- End piece of a removable hand lever that winds a switch's spring. One sits at each end of the arm: one turns the spindle forth, the other back. Either way the spring is wound to its dead centre and then fires.
- The spindle's end lies 12 behind the panel, behind a 25 mm port. It is 22 round, with a 12.2 mm bore 14 deep and a quarter-round dog 5.5 high.
- A 12 × 30 dowel, held in this part, centres it in that bore.
- The arm has a 13 mm seat and is 14 thick beyond it. A hasp beside the port stands 24 out of the panel.
- The spindle's dog points upward all through its swing. The arm must point upward too: a ledge juts out 100 below the lower port.
- When the spring throws the spindle, it must be able to run 180° ahead of the hand.
- 250 N at 350 mm.
- 2,000 a year.

A fixed coupling would whip the lever round when the spring fires. A single quarter dog, 5 mm high, meets the spindle's own and leaves 360 − 90 − 90 = 180° free. It stands at right angles to the arm, so that the arm points up with the spindle's dog as it drives. Its other face could turn the spindle back only with the arm pointing down, into the ledge, which is why the lever has two heads.

The torque is 87.5 N m. On the dog's face, from radius 6 to 11 mm, it makes 10.3 kN on 25 mm², about 410 MPa. That calls for quenched and tempered 42CrMo4. The head is turned from bar, and the dog is milled.

At 22 mm diameter it passes the port. The shoulder is 56 mm from the arm's axis, so the arm runs 44 mm in front of the panel and clears the hasp by 13 mm. The dowel is pressed 17 mm deep and stands out 13 mm, past the dog, so it finds the bore first. A 13 mm cross hole takes the arm.

The model, in CadQuery:

```python
"""Lever head. z = 0 is the arm's axis. Its pilot enters a spindle's bore and its dog drives one way: the head at the arm's other end turns the spindle back."""

import math
import cadquery as cq


def polar(radius, angle, about=(0, 0)):
    return (about[0] + radius * math.cos(math.radians(angle)), about[1] + radius * math.sin(math.radians(angle)))


LEVER_SEAT = 13
LEVER_SHOULDER = 56
DOG_H = 5
PILOT_D = 12
PILOT_SEAT = 17
HEAD_D = 22
LEVER_DOG = 90


def leave_dog(body, way, z0, z1):
    """Cuts a round away but for the quarter that points that way."""
    waste = (
        cq.Workplane("XY", origin=(0, 0, z0))
        .polyline([(0, 0), *[polar(2 * HEAD_D, way + 45 + 90 * k) for k in range(4)]])
        .close()
        .extrude(z1 - z0)
    )
    return body.cut(waste)


part = (
    cq.Workplane("XY", origin=(0, 0, -14))
    .circle(HEAD_D / 2)
    .extrude(LEVER_SHOULDER + DOG_H + 14)
    .edges("%CIRCLE")
    .chamfer(0.5)
    .faces(">Z")
    .workplane(origin=(0, 0, 0))
    .hole(PILOT_D - 0.02, DOG_H + PILOT_SEAT + 1)
)
part = leave_dog(part, LEVER_DOG, LEVER_SHOULDER, LEVER_SHOULDER + DOG_H)

result = part.cut(cq.Workplane("YZ").circle(LEVER_SEAT / 2).extrude(12, both=True))
```
